Design the shaft of a 400 W servo motor, 20,000 a year. Datum: the motor's mounting face, distances toward the rear.

- Pulley: 14 h6, shaft end at -30, key 5 x 5 x 20 with its middle at -17.5, M5 thread in the end. The pulley must stop clear of a pilot that ends at -3.
- Seal lip for 15, between -2.5 and 2.5.
- Bearing 15 x 11, from 4.5 to 15.5; inner ring about 21 outside.
- Rotor core: bore 16, from 25 to 84, pressed on from the rear. A tab 3.9 wide and 0.9 high in its bore, from 27 to 82, sets its angle.
- Bearing 10 x 8, from 94 to 102.
- Encoder hub: bore 8, from 106.5 to 123.

Loads: belt pull of 245 N at -17.5, torque up to 3.9 N m, reversing all day at up to 3,000 rpm.

The worst section is inside the front bearing: 245 N x 27.5 mm = 6.7 N m, or 20 MPa in 15 mm. The torque of 3.9 N m adds 6 MPa of shear, which makes 23 MPa together. Plain C45 carries that easily, so the fits decide the sizes. It is turned from bar, and the journals are ground.

Plain C45 has about 200 HB, and the seal lip would wear a groove in it, so the 15 mm journal is induction hardened to at least 45 HRC from -2.5 to 2.5, before grinding. To be ground, the shaft needs a centre in each end: a 60 degree countersink, 7 mm wide, at the mouth of the M5 hole, which leaves 8.3 mm of thread, and a 2 mm centre hole in the end of the stub.

The 14 mm end stops at -5 in a 0.5 mm cone, which keeps a pulley with a 0.5 mm chamfer in its bore about 1.5 mm off the pilot. One 15 mm journal then serves both the seal and the bearing. A 19 mm collar behind it stops the bearing on one side and the rotor core on the other. From there the steps only fall, 16, 13, 10 and 8 mm, so core, rear bearing and encoder all go on from the rear.

The core seat is 16.04 mm, a 0.04 mm press. A keyway 4 mm wide and 1 mm deep guides the tab and runs out over the 13 mm step. The key's seat is 3 mm deep. The stub ends at 120, 3 mm short of the hub's floor.

CAD program (build123d, mm):

```python
"""Shaft."""

from math import radians, tan
from build123d import *

DRILL_POINT = 140
LEAD_IN = 0.5
PRESS = 0.04
FRONT_BEARING, FRONT_BEARING_AT = (15, 35, 11), 4.5
REAR_BEARING, REAR_BEARING_AT = (10, 26, 8), 94
CIRCLIP_AT = FRONT_BEARING_AT + FRONT_BEARING[2]
WAVE_AT = REAR_BEARING_AT + REAR_BEARING[2]
SHEET = 0.5
SHEETS = 110
STACK_AT, STACK_L = 27, SHEET * SHEETS
STACK_END = STACK_AT + STACK_L
CORE_BORE = 16
KEYWAY_W = 4
KEYWAY_DEPTH = 1
PLATE_T = 2
SHAFT_D, SHAFT_OUT, SHAFT_STEP = 13.99, 30, -5
KEY_W = 5
KEY_L = 20
KEY_AT = -17.5
KEYSEAT_DEPTH = 3
KEYSEAT_W, KEYSEAT_L = KEY_W - 0.03, KEY_L + 0.2  # P9
END_TAP, END_CORE, END_TAP_L, END_DRILL_L = 5, 4.2, 10, 13
END_MOUTH_D = 7
CENTRE_D, CENTRE_MOUTH_D, CENTRE_L = 2, 4.25, 4
COLLAR_D, SHOULDER_D, STUB_D, SHAFT_END = 19, 13, 7.99, 120
KEYWAY_FROM, KEYWAY_TO = STACK_AT - PLATE_T + 0.2, STACK_END + PLATE_T + KEYWAY_W
JOURNAL_OVER = 0.01  # k6
# Under the seal lip, from -2.5 to 2.5, the 15 mm journal is induction hardened to at least 45 HRC before it is ground


def half_section(*points):
    """A closed (radius, z) outline, to be revolved about z."""
    with BuildSketch(Plane.XZ) as section:
        Polygon(*points, align=None)
    return section.sketch


def tapped_hole(d, core, tap, drill):
    """A blind tapped hole that runs from z = 0 to -z."""
    point = core / 2 / tan(radians(DRILL_POINT / 2))
    with BuildPart(mode=Mode.PRIVATE) as hole:
        revolve(half_section((0, 0), (d / 2, 0), (d / 2, -tap), (core / 2, -tap), (core / 2, -drill), (0, -drill - point)), Axis.Z)
    return hole.part


def shaft_steps():
    """The shaft's diameters from the drive end, each with the station at which it ends."""
    return [(SHAFT_D, SHAFT_STEP), (FRONT_BEARING[0] + JOURNAL_OVER, CIRCLIP_AT), (COLLAR_D, STACK_AT - PLATE_T), (CORE_BORE + PRESS, STACK_END + PLATE_T + 1),
            (SHOULDER_D, REAR_BEARING_AT), (REAR_BEARING[0] + JOURNAL_OVER, WAVE_AT + 1), (STUB_D, SHAFT_END)]


def shaft_profile():
    """The (radius, z) points of the shaft, with a lead-in on every step."""
    steps, points, start = shaft_steps(), [], -SHAFT_OUT
    for before, (d, end), after in zip([(0, 0)] + steps, steps, steps[1:] + [(0, 0)]):
        rise, fall = (step if step < 1.1 * LEAD_IN else LEAD_IN for step in (max(d - other[0], 0) / 2 for other in (before, after)))
        points += [(d / 2 - rise, start), (d / 2, start + rise), (d / 2, end - fall), (d / 2 - fall, end)]
        start = end
    return [p for p, q in zip(points, points[1:] + [(0, 0)]) if abs(p[0] - q[0]) + abs(p[1] - q[1]) > 0.001]


with BuildPart() as shaft:
    revolve(half_section((0, -SHAFT_OUT), *shaft_profile(), (0, SHAFT_END)), Axis.Z)
    with BuildSketch(Plane.YZ.offset(SHAFT_D / 2 - KEYSEAT_DEPTH)):
        with Locations((0, KEY_AT)):
            SlotOverall(KEYSEAT_L, KEYSEAT_W, rotation=90)
    extrude(amount=KEYSEAT_DEPTH, mode=Mode.SUBTRACT)
    with BuildSketch(Plane.YZ.offset(CORE_BORE / 2 - KEYWAY_DEPTH)):  # guides the rotor core's tab
        with Locations((0, (KEYWAY_FROM + KEYWAY_TO) / 2)):
            SlotOverall(KEYWAY_TO - KEYWAY_FROM, KEYWAY_W, rotation=90)
    extrude(amount=2 * KEYWAY_DEPTH, mode=Mode.SUBTRACT)
    with Locations(Pos(0, 0, -SHAFT_OUT) * Rot(180, 0, 0)):
        add(tapped_hole(END_TAP, END_CORE, END_TAP_L, END_DRILL_L), mode=Mode.SUBTRACT)
    # 60 degree centres to grind between: the mouth of the M5 hole, and a centre hole in the stub
    mouth, wide, centre, slope = END_MOUTH_D / 2, CENTRE_MOUTH_D / 2, CENTRE_D / 2, tan(radians(30))
    revolve(half_section((0, -SHAFT_OUT), (mouth, -SHAFT_OUT), (0, mouth / slope - SHAFT_OUT)), Axis.Z, mode=Mode.SUBTRACT)
    revolve(half_section((0, SHAFT_END), (wide, SHAFT_END), (centre, SHAFT_END - (wide - centre) / slope), (centre, SHAFT_END - CENTRE_L),
                         (0, SHAFT_END - CENTRE_L - centre * slope)), Axis.Z, mode=Mode.SUBTRACT)

result = shaft.part
```
